- Four wires (two in the last joint), 2 to 2.2 mm thick, drop through the middle of a circuit board into a robot's turning joint. Below the board they twist by up to a full turn each way; above it they run to plugs.
- The part's job is to keep that twist away from the plugs.
- Board: 1.6 mm thick, with a plain bore Ø18.
- The wires lie side by side in a row, 2.3 mm apart, centred in the bore.
- The plugs are already on the wires and connected when the part is fitted.
- The turning parts below begin 3.8 mm under the board.
- No tools, and it must come out again for service.
- 7,200 a year.

Since the plugs are already connected, the grommet can't be threaded on. It has a slit from its edge to beyond the centre and slides over the wires from the side.

Silicone lets one piece do both gripping jobs. The slit is 1.7 mm wide, so it pinches wires of 2 to 2.2 mm, and it is long enough for the row of four. The body is 18.8 mm across in a bore of 18 mm. Pushing it home squeezes the body, which holds it in the board and presses the slit shut on the wires.

A rim 20.8 mm across and 1 mm thick stops it on the board's top. The body reaches 2 mm below the board, leaving 1.8 mm to the turning parts, and its lower edge is chamfered so that it starts easily. It is pressed in a simple mould and pulls out by hand.

CAD program (OpenSCAD, mm):

```openscad
// Cable grommet. Slid over the plugged wires and squeezed into the drive board's bore; it keeps their twist from the plugs

$fn = 96;

BOARD_T = 1.6;
BOARD_BORE = 18;
WIRE_PITCH = 2.3;
GROMMET_SQUEEZE = 0.8;
GROMMET_SLOT = 1.7;
GROMMET_RIM = 1;
GROMMET_UNDER = 2;

r = (BOARD_BORE + GROMMET_SQUEEZE) / 2;
top = BOARD_T + GROMMET_RIM;
chamfer = 0.8;
eps = 0.01;

module body() {
    rotate_extrude()
        polygon([
            [0, -GROMMET_UNDER],
            [r - chamfer, -GROMMET_UNDER],
            [r, -GROMMET_UNDER + chamfer],
            [r, BOARD_T],
            [r + GROMMET_RIM, BOARD_T],
            [r + GROMMET_RIM, top],
            [r - 2, top],
            [r - 4, BOARD_T],
            [0, BOARD_T]
        ]);
}

module slot() {
    translate([0, 0, -GROMMET_UNDER - eps])
        linear_extrude(top + GROMMET_UNDER + 2 * eps)
            hull()
                for (y = [-1.5 * WIRE_PITCH - 0.3, r + GROMMET_RIM + GROMMET_SLOT])
                    translate([0, y])
                        circle(d = GROMMET_SLOT);
}

difference() {
    body();
    slot();
}
```
